The last pinion in a servo's gear train drives the output wheel, and it is the most heavily loaded of the pinions. I need a design for it, at 100,000 a year.

Take its lower thrust face as zero. It turns on a fixed, hardened 1.5 mm pin. The output wheel has 32 teeth, module 0.4, 20° pressure angle and a shift of -0.4. Its axis is 8.6 mm away, and it spans -0.2 to 2.7 mm. The pinion is driven by a brass wheel fixed on its upper end, from 3.15 to 4.65 mm, with a plain 4.0 mm bore.

It transmits 0.117 N m at stall, at up to 260 rpm otherwise. Users do stall these servos, and stripped teeth come back as returns. It is greased once.

0.117 N m at a pitch radius of 2.2 mm is 53 N, on 2.7 mm of shared face. With repeated stalls that calls for a hard tooth, so I use 16MnCr5, hobbed and then case-hardened.

The centres give 43 teeth in all, so the pinion has 11. A shift of +0.4 thickens their roots and leaves 1.1 mm of steel between root and bore. The teeth run for 3.15 mm, up to the underside of the brass wheel.

Above that, the same teeth are turned down to 4.06 mm over 1.5 mm of length. What remains of them forms a serrated seat, which bites 0.03 mm into the wheel's bore at each side (0.06 mm on the diameter) and carries the torque without a key. The seat is ground after hardening, and its end tapers by 0.1 mm to start the press. The bore is 1.53 mm, which gives 0.03 mm of running play on the pin, with a 0.15 mm chamfer at each end.

The model, in build123d:

```python
"""Third pinion."""

import math
from collections import namedtuple
from build123d import *

DRAFT = 0.6
LEAD_IN = 0.3
Gear = namedtuple("Gear", "module teeth shift face addendum seat_d seat_l", defaults=(1, 0, 0))
PINION_3 = Gear(0.4, 11, 0.4, 3.15, 0.95, 4, 1.5)
PRESSURE_ANGLE = 20
BACKLASH = 0.02
SEAT_PRESS = 0.06
SEAT_LEAD = 0.1
BORE_MOUTH = 0.15
PIN_D = 1.5
PIN_PLAY = 0.03


def tip_d(gear):
    return gear.module * (gear.teeth + 2 * gear.addendum + 2 * gear.shift)


def lean(height, angle=DRAFT):
    """How far a drafted wall leans over that height."""
    return abs(height) * math.tan(math.radians(angle))


def post(at, radius, root_z, end_z, angle=DRAFT):
    """A drafted round boss or core pin with that radius at its end, thicker toward its root."""
    height = end_z - root_z
    return Solid.make_cone(radius + lean(height, angle), radius, abs(height), Plane((*at, root_z), x_dir=(1, 0, 0), z_dir=(0, 0, height)))


def mouth(at, d, z, way, size=LEAD_IN):
    """The lead-in of a hole that opens at z and runs that way (1 up, -1 down)."""
    return post(at, d / 2, z, z + way * size, 45)


def teeth_outline(gear):
    """Involute teeth with round roots, the first one on +x."""
    alpha = math.radians(PRESSURE_ANGLE)
    pitch_r = gear.module * gear.teeth / 2
    base_r, tip_r = pitch_r * math.cos(alpha), tip_d(gear) / 2
    root_r = pitch_r - (1.25 - gear.shift) * gear.module
    thickness = gear.module * (math.pi / 2 + 2 * gear.shift * math.tan(alpha)) - BACKLASH

    def flank(r, side, turn):
        roll = math.acos(min(base_r / r, 1))
        half = thickness / (2 * pitch_r) + math.tan(alpha) - alpha - math.tan(roll) + roll
        return r * math.cos(turn + side * half), r * math.sin(turn + side * half)

    start_r = root_r + 0.35 * gear.module
    radii = [start_r + (tip_r - start_r) * f for f in (0, 0.15, 0.35, 0.65, 1)]
    step, edges = 2 * math.pi / gear.teeth, []
    for turn in (k * step for k in range(gear.teeth)):
        edges += [Edge.make_spline([Vector(flank(r, side, turn)) for r in radii]) for side in (-1, 1)]
        edges.append(Edge.make_three_point_arc(flank(tip_r, -1, turn), flank(tip_r, 0, turn), flank(tip_r, 1, turn)))
        edges.append(Edge.make_three_point_arc(flank(start_r, 1, turn), flank(root_r, 0, turn + step / 2), flank(start_r, -1, turn + step)))
    face = Face(Wire(edges))
    return face if face.normal_at().Z > 0 else -face


gear = PINION_3
bore = PIN_D + PIN_PLAY

length, seat_r = gear.face + gear.seat_l, (gear.seat_d + SEAT_PRESS) / 2
with BuildPart() as part:
    extrude(teeth_outline(gear), amount=length)
    with BuildSketch(Plane.XZ):
        Polygon((seat_r, gear.face), (tip_d(gear), gear.face), (tip_d(gear), length), (seat_r - SEAT_LEAD, length), (seat_r, length - LEAD_IN), align=None)
    revolve(axis=Axis.Z, mode=Mode.SUBTRACT)
    Hole(bore / 2)
    add([mouth((0, 0), bore, 0, 1, BORE_MOUTH), mouth((0, 0), bore, length, -1, BORE_MOUTH)], mode=Mode.SUBTRACT)

result = part.part
```
